A six-wheeled sewer crawler has four wheel axles that are driven only through a spur gear. Each carries its wheel outside a sealed gear case. Distances run outward from the crawler's middle plane.

- Inner ball bearing, 12 x 24 x 6, from 30.5 to 36.5 mm; the body's bore is closed at 29.5.
- Spur gear, bore 14 with a 4 mm keyway, from 38 to 47; it is fitted from the inner end.
- Outer ball bearing, 15 x 24 x 5, from 48.5 to 53.5.
- Two rubber lip seals for a 15 mm shaft, from 55 to 69.
- Wheel hub, bore 10 with a 3 mm keyway, from 80 to 113. An M5 screw pulls it inward through a cap whose boss ends at 114; the screw's tip reaches 103.5.
- Torque 9.5 N m at peak. Bending up to 4 N m at the hub's inner end.
- Gritty sewage outside, grease inside.
- 240 a year.

Water and grit decide the material: the shaft must not rust, and the seal lips need a hard track. Stainless 420 can do both. I turn it from bar, harden the land under the seals and grind the seats.

The diameters step 12, 14, 15 and 10, each set by what sits there. A 17 mm collar from 47 to 48.5 stops the gear on one side and the outer bearing on the other, so no spacers are needed. The gear's seat is 14.03 mm for a press fit, with a 4 x 8 keyway as a backup.

The weakest place is the 10 mm wheel seat. 4 N m gives 4,000/98 = 41 MPa in bending and 9.5 N m gives 48 MPa in torsion, before the 3 mm keyway's notch. Hardenable stainless has ample reserve.

The shaft ends at 112, 2 mm short of the cap, so the M5 screw clamps the hub against the shoulder at 80 and not the cap against the shaft.

CAD program (FreeCAD, mm):

```python
"""Axle."""

import FreeCAD as App
import Part
from FreeCAD import Vector

PITCH = {2: 0.4, 2.5: 0.45, 3: 0.5, 4: 0.7, 5: 0.8}  # ISO metric coarse
LEAD_IN = 0.4
KEY_SEAT = {3: (1.8, 1.4), 4: (2.5, 1.8)}  # DIN 6885 depth in shaft and hub
B6901 = (12, 24, 6)
B6802 = (15, 24, 5)
SLIDE_FIT = 0.02
PRESS_FIT = 0.03
JOURNAL_FIT = 0.01
WHEEL_Y = 70
HUB_BORE = 10
HUB_SEAT = (10, 43)
SIDE_GEAR_Y = 38
SIDE_GEAR_W = 9
GEAR_FLOOR = 36.5
INNER_BEARING_Y, OUTER_BEARING_Y = GEAR_FLOOR - B6901[2], 48.5
AXLE_D, GEAR_BORE, AXLE_COLLAR_D, AXLE_END, AXLE_THREAD, DRIVE_AXLE_START = 12, 14, 17, 112, 11, 4.5
GEAR_KEY_Y, HUB_KEY_Y, BEVEL_KEY_Y = 42, 89.5, 17.9
AXLE_KEYS = [(GEAR_BORE, 4, 8, GEAR_KEY_Y), (HUB_BORE, 3, 16, HUB_KEY_Y), (AXLE_D, 4, 20, BEVEL_KEY_Y)]  # shaft, width, length and place; the third on drive axles only
SEAL = (15, 24, 7)
BEVEL_CLIP_Y = 6.4


def half_section(*corners):
    """The (radius, z) outline of a turned piece; a corner's third number is its chamfer."""
    points = []
    for before, corner, after in zip(corners[-1:] + corners, corners, corners[1:] + corners[:1]):
        here = Vector(corner[0], 0, corner[1])
        if len(corner) > 2:
            points += [here + (Vector(other[0], 0, other[1]) - here).normalize() * corner[2] for other in (before, after)]
        else:
            points.append(here)
    return Part.Face(Part.makePolygon(points + points[:1]))


def hole(d, depth):
    return Part.makeCylinder(d / 2, depth, Vector(0, 0, -depth))


def tapped(d, depth):
    """A blind thread, drilled three pitches deeper."""
    return hole(d, depth).fuse(hole(round(d - PITCH[d], 2), depth + 3 * PITCH[d]))


def shaft_keyway(shaft, width, length, middle):
    """The floor of a keyway on the +x side of a shaft."""
    x, r = shaft / 2 - KEY_SEAT[width][0], width / 2
    low, high = middle - length / 2, middle + length / 2
    a, b = Vector(x, r, low + r), Vector(x, r, high - r)
    c, d = Vector(x, -r, high - r), Vector(x, -r, low + r)
    return Part.Face(Part.Wire([
        Part.LineSegment(a, b).toShape(),
        Part.Arc(b, Vector(x, 0, high), c).toShape(),
        Part.LineSegment(c, d).toShape(),
        Part.Arc(d, Vector(x, 0, low), a).toShape(),
    ]))


def axle_seats():
    """Diameter, start and end of what is ground: inner journal, the gear's press seat, outer journal, and the hardened land of the seals."""
    land = OUTER_BEARING_Y + B6802[2] + 0.5
    return [(AXLE_D + JOURNAL_FIT, INNER_BEARING_Y, GEAR_FLOOR), (GEAR_BORE + PRESS_FIT, GEAR_FLOOR, SIDE_GEAR_Y + SIDE_GEAR_W),
            (B6802[0] + JOURNAL_FIT, OUTER_BEARING_Y, land), (SEAL[0] - SLIDE_FIT, land, WHEEL_Y + HUB_SEAT[0])]


def axle_section(driven, stock=0):
    """z counts from the robot's middle."""
    (inner, start, floor), (gear, _, collar), (outer, _, step), (land, _, shoulder) = ((d / 2 + stock, a, b) for d, a, b in axle_seats())
    r, hub_r, a, b = (AXLE_D - SLIDE_FIT) / 2, (HUB_BORE - SLIDE_FIT) / 2, BEVEL_CLIP_Y, BEVEL_CLIP_Y + 1.1  # DIN 471 groove for 12
    nose = [(0, DRIVE_AXLE_START), (r, DRIVE_AXLE_START, LEAD_IN), (r, a), (5.75, a), (5.75, b), (r, b), (r, start), (inner, start)] if driven else [(0, start), (inner, start, LEAD_IN + stock)]
    return half_section(*nose, (inner, floor), (gear, floor, 0.2 + stock), (gear, collar), (AXLE_COLLAR_D / 2, collar), (AXLE_COLLAR_D / 2, OUTER_BEARING_Y), (outer, OUTER_BEARING_Y), (outer, step),
                        (land, step), (land, shoulder, 0.5 + stock), (hub_r, shoulder), (hub_r, AXLE_END, 0.5), (0, AXLE_END))


driven = False

shaft = axle_section(driven).revolve(Vector(0, 0, 0), Vector(0, 0, 1), 360)
for keyway in AXLE_KEYS[:3 if driven else 2]:
    shaft = shaft.cut(shaft_keyway(*keyway).extrude(Vector(AXLE_D, 0, 0)))
shaft = shaft.cut(tapped(5, AXLE_THREAD).translated(Vector(0, 0, AXLE_END)))

result = shaft.removeSplitter()
Part.show(result)
```
